Behind the door of a hosed-down electrical cabinet we need a face for the door's seal to press on. Sizes run from the cabinet's lower left corner as you face the door, and backward from the door's outer face.

The cabinet is 525 mm wide and 857 high, of 2 mm sheet. Its doorway runs from 38 to 485 across and from 35 to 822 up. The door's folded edge runs 3 inside that and ends 15 back. The foam seal is 4 thick when shut.

The lock is 75 across and 428 up. Its cam reaches 38 from there, and turns 21 back.

The finished mounting panel, 402 x 743, goes in through the door. It stands from 60 to 462 across and from 57 to 800 up.

A 60 g safety switch sits behind your part. Its sensing head is centred 66 across and 310 up and must see the door. Its two M4 screws are 22 across, at 299 and 321.

Quantity: 60 a year.

Three things meet here: the seal needs a flat face all round, the lock needs something to pull on, and the panel needs a way in. A flat frame does all three. It is laser cut in one piece from 2 mm 304, so no joint crosses the seal.

Outside it measures 521 x 853, the inside of the cabinet, to whose walls it is welded. The door's edge and the seal take up 19 mm and the cam turns at 21, so 2 mm is just the thickness that fits.

The opening is 417 x 757, which is 15 smaller than the doorway on every side. That backs the seal under the door's edge and gives the cam 16 mm to grip. A much wider frame would stop the panel, which passes with 7 to 8 mm on each side. The panel goes in before the switch, whose head reaches to 76 and so stands 16 mm in its way.

The opening's left edge lies at 53, so the switch's head looks past it. Two M4 threads in the frame are enough for 60 g. But they lie at 22, outside the door's edge at 41, where wash water comes in through the door's gap, and they go right through into the cabinet. Bare threads would let it seep in, so the two screws are set in thread sealant, and afresh whenever the switch is changed. The weld to the cabinet's walls stands in the same water, so it runs all round without a gap.

CAD program (build123d, mm):

```python
"""Door stop.

y runs across and z up from the cabinet's corner, as in the brief. x points forward, to the door; x = 0 is the face for the seal, 19 behind the door's outer face.
"""

import math
from build123d import *

X, Y, Z = Vector(1, 0, 0), Vector(0, 1, 0), Vector(0, 0, 1)
SIDES = (-1, 1)
CUT = Mode.SUBTRACT


def at(point, way=Z, x=None):
    """The place whose z axis points along way, and whose x axis along x."""
    return Plane(Vector(point), x_dir=x or (Y if abs(Vector(way).X) > 0.9 else X), z_dir=way).location


def on(place, points):
    """Points of a piece, as they lie when it is placed."""
    return [(place * Pos(*p)).position for p in points]


def outline(points):
    """A face through corners (u, v) or (u, v, radius)."""
    corners, ends = [Vector(p[0], p[1]) for p in points], []
    for k, (p, here) in enumerate(zip(points, corners)):
        if len(p) < 3 or not p[2]:
            ends.append([here])
            continue
        back, ahead = (corners[k - 1] - here).normalized(), (corners[(k + 1) % len(points)] - here).normalized()
        half = math.acos(back.dot(ahead)) / 2
        leg = p[2] / math.tan(half)
        ends.append([here + back * leg, here + (back + ahead).normalized() * (p[2] / math.sin(half) - p[2]), here + ahead * leg])
    edges = []
    for before, this in zip(ends[-1:] + ends, ends):
        if (this[0] - before[-1]).length > 1e-6:
            edges.append(Edge.make_line(before[-1], this[0]))
        if len(this) == 3:
            edges.append(Edge.make_three_point_arc(*this))
    return Face(Wire(edges))


def rect(u0, u1, v0, v1, r=0):
    return [(u0, v0, r), (u1, v0, r), (u1, v1, r), (u0, v1, r)]


def prism(axis, points, a, b, mode=Mode.ADD):
    """An outline extruded from a to b along an axis. Its corners are (y, z) for X, (x, z) for Y and (x, y) for Z."""
    plane, way = {"X": (Plane.YZ, X), "Y": (Plane.XZ, Y), "Z": (Plane.XY, Z)}[axis]
    extrude(Pos(way * min(a, b)) * plane.location * outline(points), abs(b - a), dir=way, mode=mode)


def block(x0, x1, y0, y1, z0, z1, mode=Mode.ADD):
    prism("Z", rect(x0, x1, y0, y1), z0, z1, mode)


def boss(points, way, d, length, mode=Mode.ADD):
    """Round bosses that rise from the points along way."""
    with Locations(*[at(p, way) for p in points]):
        Cylinder(d / 2, length, align=(Align.CENTER, Align.CENTER, Align.MIN), mode=mode)


def drill(points, way, d, depth):
    """Holes that go in at the points along way; tapped holes are drawn at the thread's diameter."""
    boss(points, way, d, depth, CUT)


CAB_X = 205
CAB_Y = 525
CAB_Z = 857
CAB_T = 2
OPENING = (38, 485, 35, 822)
DOOR_D = 15
DOOR_SEAL = 4
DOOR_LAP = 15
DOOR_STOP_X = CAB_X - DOOR_D - DOOR_SEAL - CAB_T  # its inner face, from the cabinet's back
INTERLOCK_Y = 66
INTERLOCK_Z = 310
INTERLOCK_REACH = 44
INTERLOCK, INTERLOCK_BOLTS = at((DOOR_STOP_X, INTERLOCK_Y, INTERLOCK_Z), -X), [(-INTERLOCK_REACH, s * 11, 0) for s in SIDES]


def opening(grow, r=2):
    return rect(OPENING[0] - grow, OPENING[1] + grow, OPENING[2] - grow, OPENING[3] + grow, r)


with BuildPart() as stop:
    block(-CAB_T, 0, CAB_T, CAB_Y - CAB_T, CAB_T, CAB_Z - CAB_T)
    prism("X", opening(-DOOR_LAP), -CAB_T, 0, CUT)
    drill([(0, p.Y, p.Z) for p in on(INTERLOCK, INTERLOCK_BOLTS)], -X, 4, CAB_T)  # M4, outside the seal: the screws are set in thread sealant

result = stop.part
```
